This frame closes the front of a 230 g walking robot's torso and carries its circuit board and battery tray. Take heights from the waist plate's top and widths from the middle. The waist plate is 4.5 mm thick, with slots 7.4 mm wide at ±17.5 mm and cross screws 2.2 mm down. The side plates start at ±32 mm, have their lower edge at 24 mm and are 4 mm thick, with slots 7.4 mm high centred at 39.3 mm and cross screws at ±34 mm. Servo cases behind reach 6.1 mm forward of the torso's middle plane. The board's holes are at ±28 mm, at heights 23.85 and 51.35 mm, and leads 3.3 mm wide pass edge-on behind it. A neck block behind has screw holes at ±8.9 mm, height 52.2 mm. Servo leads come out in two bundles at 8.8 and 15.5 mm, and a sensor lead at 35 mm. In a forward fall the tray pushes straight back on the board's four fixing points. We need 50 a year, for indoor use.

The frame is a 4 mm PLA plate, filament printed with its inside on the bed so that everything else grows upward. Its inner face sits 6.4 mm from the middle plane, 0.3 mm clear of the servos.

Four tongues, 7 mm wide, enter the slots of the waist and side plates. Each has a 1.6 mm pilot for the M2 screw that crosses it.

Four 6 mm posts stand 4 mm high under the board's holes, which leaves room for the leads. With the plate behind them they give 8 mm of pilot, and they pass a fall's push straight into the bars. The lower posts stand at the ends of a 9 mm high middle bar, the upper ones on the top bar.

The two windows between the bars are 14.3 and 18.7 mm high. The lower one passes both servo bundles, the upper one the sensor lead. Two 2.3 mm holes take the neck block's screws. Small round holes pierce the bars, and two knuckles at the top stay empty.

The model, in FreeCAD:

```python
"""Chest frame. z = 0 is the inside. Four posts carry the board and the battery tray; the two knuckles above them stay empty."""

import FreeCAD as App
import Part
from FreeCAD import Vector

TORSO_HALF = 32  # inner faces of the side plates
PLAY = 0.2  # round a tongue in its slot
LEAD_IN = 0.5
EDGE = 0.4  # broken edges
PILOT = 1.6
CLEAR = 2.3
WAIST_T = 4.5
FRAME_T = 4
TONGUE_W, WAIST_TONGUE_X, WAIST_SCREW_DROP, SIDE_TONGUE_H = 7, 17.5, 2.2, 39.3
FLANK = [(36.5, 0), (36.5, 4.5), (34.4, 6), (34.4, 23.8), (TORSO_HALF, 23.8), (TORSO_HALF, 55)]
BAY_HALF = 29.3
CHEST_TOP, NECKLINE_R = [(BAY_HALF, 55), (BAY_HALF, 60.5), (14, 60.5), (6.5, 55.3)], 4
CHEST_HALF, CHEST_WINDOWS, CHEST_NOTCH = 25.5, [(5, 19.3), (28.3, 47)], (31.5, 43)
VENT_D, MID_VENTS, TOP_VENTS = 3.6, (9.8, 23.6), ((16.85, 53.5), (5.7, 5.4))  # pitch and height; middle and pitches
CHEST_HOLES = [(29.4, 9.5)]
POST_D, POST_H, POST_PITCH, POST_MID = 6, 4, (56, 27.5), 37.6
KNUCKLE_X, KNUCKLE_W, KNUCKLE_D, KNUCKLE_OUT, KNUCKLE_H = 26.8, 4.4, 4.4, 6, 58.2
SIDE_T = 4
MOUNT_SCREW = (8.9, 52.2)  # two holes of the chest frame


def pairs(points):
    """Each point and its mirror image across x = 0."""
    return [(side * x, y) for x, y in points for side in (1, -1)]


def outline(points):
    """A plate of the frame's thickness through points."""
    wire = Part.makePolygon([Vector(x, y, 0) for x, y in points + points[:1]])
    return Part.Face(wire).extrude(Vector(0, 0, FRAME_T))


def symmetric(half):
    return outline(half + [(-x, y) for x, y in half[::-1]])


def band(half, low, high):
    """A cutter that is centred across and runs from low to high."""
    return Part.makeBox(2 * half, high - low, FRAME_T + 2, Vector(-half, low, -1))


def tongue(at, width, length, turn):
    """A tongue with lead-ins, pointing to +x turned by turn."""
    half = width / 2
    shape = outline([(0, -half), (length - LEAD_IN, -half), (length, LEAD_IN - half), (length, half - LEAD_IN), (length - LEAD_IN, half), (0, half)])
    shape.Placement = App.Placement(Vector(at[0], at[1], 0), App.Rotation(Vector(0, 0, 1), turn))
    return shape


def holes(points, d, depth=100):
    """Cutters for holes along z, to that depth on either side of z = 0."""
    return [Part.makeCylinder(d / 2, 2 * depth, Vector(x, y, -depth)) for x, y in points]


def bosses(points, size, z):
    return [Part.makeCylinder(size[0] / 2, size[1], Vector(x, y, z)) for x, y in points]


def knuckle(x):
    """A drilled knuckle on the frame, centred on x."""
    r = KNUCKLE_D / 2
    start, axis = x - KNUCKLE_W / 2, FRAME_T + KNUCKLE_OUT
    a = Vector(start, KNUCKLE_H - r, FRAME_T)
    b = Vector(start, KNUCKLE_H + r, FRAME_T)
    c = Vector(start, KNUCKLE_H + r, axis)
    top = Vector(start, KNUCKLE_H, axis + r)
    d = Vector(start, KNUCKLE_H - r, axis)
    edges = [Part.LineSegment(a, b), Part.LineSegment(b, c), Part.Arc(c, top, d), Part.LineSegment(d, a)]
    body = Part.Face(Part.Wire([e.toShape() for e in edges])).extrude(Vector(KNUCKLE_W, 0, 0))
    return body.cut(Part.makeCylinder(PILOT / 2, KNUCKLE_W + 2, Vector(start - 1, KNUCKLE_H, axis), Vector(1, 0, 0)))


FRAME_SCREWS = pairs([(WAIST_TONGUE_X, -WAIST_SCREW_DROP), (TORSO_HALF + SIDE_T / 2, SIDE_TONGUE_H)])
POSTS = pairs([(POST_PITCH[0] / 2, end * POST_PITCH[1] / 2) for end in (1, -1)])

frame = symmetric(FLANK + CHEST_TOP)
neckline = [
    e for e in frame.Edges
    if abs(e.CenterOfMass.z - FRAME_T / 2) < 0.01 and abs(e.CenterOfMass.x) < CHEST_HALF and e.CenterOfMass.y > POST_MID
]
frame = frame.makeFillet(NECKLINE_R, neckline)

# tongues for the waist and the side plates
tongues = []
for side in (1, -1):
    tongues.append(tongue((side * WAIST_TONGUE_X, 0), TONGUE_W, WAIST_T - PLAY, -90))
    tongues.append(tongue((side * TORSO_HALF, SIDE_TONGUE_H), TONGUE_W, SIDE_T, 90 - side * 90))
frame = frame.multiFuse(tongues).removeSplitter()

for window in CHEST_WINDOWS:
    frame = frame.cut(band(CHEST_HALF, *window))
frame = frame.cut(band(BAY_HALF, *CHEST_NOTCH))

vents = [(i * MID_VENTS[0], MID_VENTS[1]) for i in range(-2, 3)]
(vent_x, vent_y), (pitch_x, pitch_y) = TOP_VENTS
vents += pairs([(vent_x + i * pitch_x / 2, vent_y + j * pitch_y / 2) for i in (-1, 1) for j in (-1, 1)])
frame = frame.cut(holes(vents, VENT_D))

posts = [(x, POST_MID + y) for x, y in POSTS]
frame = frame.multiFuse(bosses(posts, (POST_D, FRAME_T + POST_H), 0)).removeSplitter()
frame = frame.makeChamfer(EDGE, [e for e in frame.Edges if e.CenterOfMass.z > FRAME_T + POST_H - 0.01])

frame = frame.multiFuse([knuckle(side * KNUCKLE_X) for side in (1, -1)]).removeSplitter()
frame = frame.cut(holes(FRAME_SCREWS + posts + pairs(CHEST_HOLES), PILOT))
frame = frame.cut(holes(pairs([MOUNT_SCREW]), CLEAR))

result = frame.removeSplitter()
Part.show(result)
```
